A broadcast camera rides in a tilting cradle, and this is the crossbar under it. Take the middle of the bar's top face as zero.

Two upright camera rods, 15 mm thick, stand at ±107 mm across. The bar must grip them at any height and let go again with a hex key. On top lies the camera's mounting plate, with two M5 threads 28 mm apart across the cradle. The camera has to slide at least 20 mm to either side, to balance the head about its roll axis, and then lock.

Camera and lens weigh 4.5 kg. The cradle turns through every tilt angle, and a bar that gives shows as a shaking picture. Its own weight counts too, as the whole unit flies. We build 20 a year, for use in damp air.

Stiffness is the aim, so the bar is one solid piece of 6061, 252 x 22 x 14 mm, milled with its clamps in it. Separate clamps would add two joints that can give.

Each end has a 15.03 mm bore for the rod, a 1.5 mm slit out to the end, and an M4 screw across the slit, 13 mm beyond the rod's centre.

In the middle runs a slot 86 mm long and 5.5 mm wide. With screws 28 mm apart, the camera can move 86 / 2 - 2.75 - 14 = 26 mm to either side.

Two pockets, 42 x 12 mm, go right through between slot and rods and save 36 g. Even if the whole bar were as thin as it is there, 44 N in the middle would bend it by 44 x 214³ / (48 x 69,000 x 2,290) = 0.06 mm.

CAD program (build123d, mm):

```python
"""Base beam."""

from collections import namedtuple
from build123d import *

PITCH = {2.5: 0.45, 3: 0.5, 4: 0.7, 5: 0.8, 6: 1, 9: 0.5}
CLEAR = {2.5: 2.9, 3: 3.4, 4: 4.5, 5: 5.5}
SLIT = 1.5
BOX_X = 151
BOX_DEEP = 30
LID_T = 3.04
ROD_D = 15
CLAMP_T = 22
CLAMP_SCREW = 13
CLAMP_END = 19
POST_X = BOX_X - BOX_DEEP - LID_T - CLAMP_T / 2
BEAM_T = 14
BEAM_SLOT = 76
BEAM_POCKET_X = 72
Hole_ = namedtuple("Hole_", "at along d depth kind", defaults=["drill"])  # kind: drill, blind, ream, tap or blind tap


def rod(d, a, b):
    a, b = Vector(a), Vector(b)
    return Solid.make_cylinder(d / 2, (b - a).length, Plane(a, z_dir=b - a))


def drill(holes):
    """Cuts these holes into the part that is being built; under a blind thread the core hole runs on for two pitches."""
    for h in holes:
        at, along = Vector(h.at), Vector(h.along).normalized()
        add(rod(h.d, at, at + along * h.depth), mode=Mode.SUBTRACT)
        if h.kind == "blind tap":
            add(rod(h.d - PITCH[h.d], at, at + along * (h.depth + 2 * PITCH[h.d])), mode=Mode.SUBTRACT)


def clamp_holes(at, along, wide, size=4):
    """A clamp screw's way across a slit: free in the near jaw, tapped in the far one."""
    at, along = Vector(at), Vector(along)
    return [Hole_(at, along, CLEAR[size], (wide - SLIT) / 2), Hole_(at, along, size, wide, "tap")]


ROD_FIT = ROD_D + 0.03
BEAM_HOLES = [h for s in (-1, 1) for h in (Hole_((s * POST_X, 0, 0), (0, 0, -1), ROD_FIT, BEAM_T, "ream"), *clamp_holes((s * (POST_X + CLAMP_SCREW), -CLAMP_T / 2, -BEAM_T / 2), (0, 1, 0), CLAMP_T))]

with BuildPart() as beam:
    with BuildSketch():
        RectangleRounded(2 * (POST_X + CLAMP_END), CLAMP_T, 2)
        SlotOverall(BEAM_SLOT + 10, CLEAR[5], mode=Mode.SUBTRACT)  # the camera slides here to balance roll
        with Locations(*[(s * BEAM_POCKET_X, 0) for s in (-1, 1)]):
            SlotOverall(42, 12, mode=Mode.SUBTRACT)
        with Locations(*[(s * (POST_X + CLAMP_END / 2), 0) for s in (-1, 1)]):
            Rectangle(CLAMP_END, SLIT, mode=Mode.SUBTRACT)
    extrude(amount=-BEAM_T)
    drill(BEAM_HOLES)

result = beam.part
```
